Please close the rear end of a horizontal stainless vacuum tube, 38.1 mm outside and 32.2 inside. It is never opened again. We build 12 a year.

A slider with a 38.45 bore and two clamp collars with 38.25 bores are pushed on over this end; the slider and one collar come off again for each bake. Nothing may therefore stand out beyond the tube's outside, and the end should guide them on.

Inside, a shaft with a plastic bumper, 18 across and 12.6 inside, can run back against the closure. The face it meets must lie 2 inside the tube's end, flat and square to the axis. Magnets drive the shaft, and they slip at 133 N, so it cannot push harder than that.

The tube holds vacuum down to 1e-6 mbar against full atmosphere, and is baked at 100 °C.

A permanent closure with nothing outside the tube's diameter calls for a welded plug without a flange. 304L suits the TIG weld and the vacuum, and the piece is turned from bar.

The outer disc has the tube's own 38.1 diameter, so the weld can be dressed flush and the collars pass with their 0.15 of play. A 5 mm radius on the rear edge leads them on.

That radius sets the thickness. At 7, the disc keeps 2 of straight rim next to the joint for the weld. Strength would need far less: one atmosphere over the 32.2 bore gives about 0.75 x 0.101 x (16.1/7)² = 0.4 MPa, and 133 N from the bumper is small too.

A spigot 2 long and 32.1 across centres the cap in the bore while it is welded. Its flat end is also the face that the bumper meets.

CAD program (FreeCAD, mm):

```python
"""Tube cap."""

import FreeCAD as App
import Part
from FreeCAD import Vector

WELD_PLAY = 0.1
TUBE_D = 38.1
TUBE_BORE = 32.2  # drawn tube, honed inside
CAP_T, CAP_R, CAP_SPIGOT = 7, 5, 2  # the disc's thickness, its rear edge's radius, the spigot's length

cap = Part.makeCylinder(TUBE_D / 2, CAP_T)
top_edges = [e for e in cap.Edges if abs(e.CenterOfMass.z - CAP_T) < 1e-6]
cap = cap.makeFillet(CAP_R, top_edges)
spigot = Part.makeCylinder((TUBE_BORE - WELD_PLAY) / 2, CAP_SPIGOT, Vector(0, 0, -CAP_SPIGOT))
cap = cap.fuse(spigot).removeSplitter()

result = cap
Part.show(result)
```
